On the worm shaft of a rotary table, something must take the pull of the worm toward the table. All sizes are on the shaft's axis, from the bearing's outer end face.
- Bearing: grey iron, fixed; its end face is a ring from 15 to 24 mm diameter, oiled.
- Shaft: 14.97 mm, with a key 3 mm wide and 6 mm long that stands 1.2 mm proud, between 0.8 and 6.8 mm from the face.
- Two M15 × 1 lock nuts, 25 mm across, set the running play from the outside. They must not be turned by rubbing on the bearing. They start 8 mm from the face.
- A 27 mm bore turns with the shaft around the nuts.
- Load: 360 N, at hand speed, up to 120 turns a minute.
- 2,000 a year.

If the nuts rubbed on the bearing, friction could loosen them. So a ring keyed to the shaft does the rubbing, and nuts and ring turn as one.

It is 24 mm across, the same as the bearing's face, and clears the 27 mm bore around it. With its edge chamfered, 360 N rests on π/4 × (23² − 15²) = 239 mm², about 1.5 MPa, which is light for oiled iron. The 8 mm length fills the space to the nuts and covers the key.

C45 is turned, broached, hardened, then ground on bore and faces: a face out of square would bear on one spot near its rim instead of the whole ring, and wear there until the play grew. The keyway runs right through, so a broach can cut it, and is 1.4 mm deep to leave air over the key.

CAD program (OpenSCAD, mm):

```openscad
// Thrust collar.

$fn = 96;

EDGE = 0.5;  // chamfer of turned edges
SHAFT_D = 15;
KEY_W = 3;
KEY_HUB_DEPTH = 1.4;
THRUST_D = 24;
THRUST_L = 8;

eps = 0.01;

// The half section of the turned piece.
module section() {
    polygon([
        [SHAFT_D / 2, 0],
        [THRUST_D / 2 - EDGE, 0],
        [THRUST_D / 2, EDGE],
        [THRUST_D / 2, THRUST_L - EDGE],
        [THRUST_D / 2 - EDGE, THRUST_L],
        [SHAFT_D / 2, THRUST_L]
    ]);
}

module collar() {
    difference() {
        rotate_extrude() section();

        // Keyway
        translate([0, -KEY_W / 2, -eps])
            cube([SHAFT_D / 2 + KEY_HUB_DEPTH, KEY_W, THRUST_L + 2 * eps]);
    }
}

collar();
```
